Each network card carries its serial number and Ethernet address on the parts side, where a technician can scan them with the server's lid off. The layout gives the marking the last 6 mm of the board, from x = 139 to the end at x = 145. Along that strip it can run from a steel stiffener at y = 17.7 up to a tooling hole whose edge is at y = 63.8, and the hole must stay open. The code and text need a printed area of at least 4 × 28 mm. Air there reaches 55 °C, and the marking has to stay put and readable for the server's life. Every card has different data. 200,000 a year.

Different data on every card points to a printed self-adhesive label rather than marking in the board's artwork. White polyester film, 0.1 mm thick, gives a scanner good contrast and stands 55 °C, where paper would yellow and lift.

The strip is narrow and long, so the text runs along it. I make the label 4.6 × 31 mm. Round the 4 × 28 mm print that leaves 0.3 mm at the sides and 1.5 mm at the ends, for print and cutting error. In the 6 mm strip it has 0.7 mm to spare on each side, so a slightly crooked label still stays on the board. Its upper end stops 0.6 mm short of the tooling hole.

The corners are rounded to 1 mm, because sharp ones catch and peel when cards are handled. A steel-rule die cuts the labels on their liner.

The part in CadQuery (millimetres):

```python
"""Front label. The origin is the middle of its glued side, which lies at x = 142, y = 47.7 on the board."""

import cadquery as cq

LABEL_T = 0.1
FRONT_LABEL = (4.6, 31)


def die_cut(length, width, thickness):
    return (
        cq.Workplane("XY")
        .rect(length, width)
        .extrude(thickness)
        .edges("|Z")
        .fillet(1)
    )


result = die_cut(*FRONT_LABEL, LABEL_T)
```
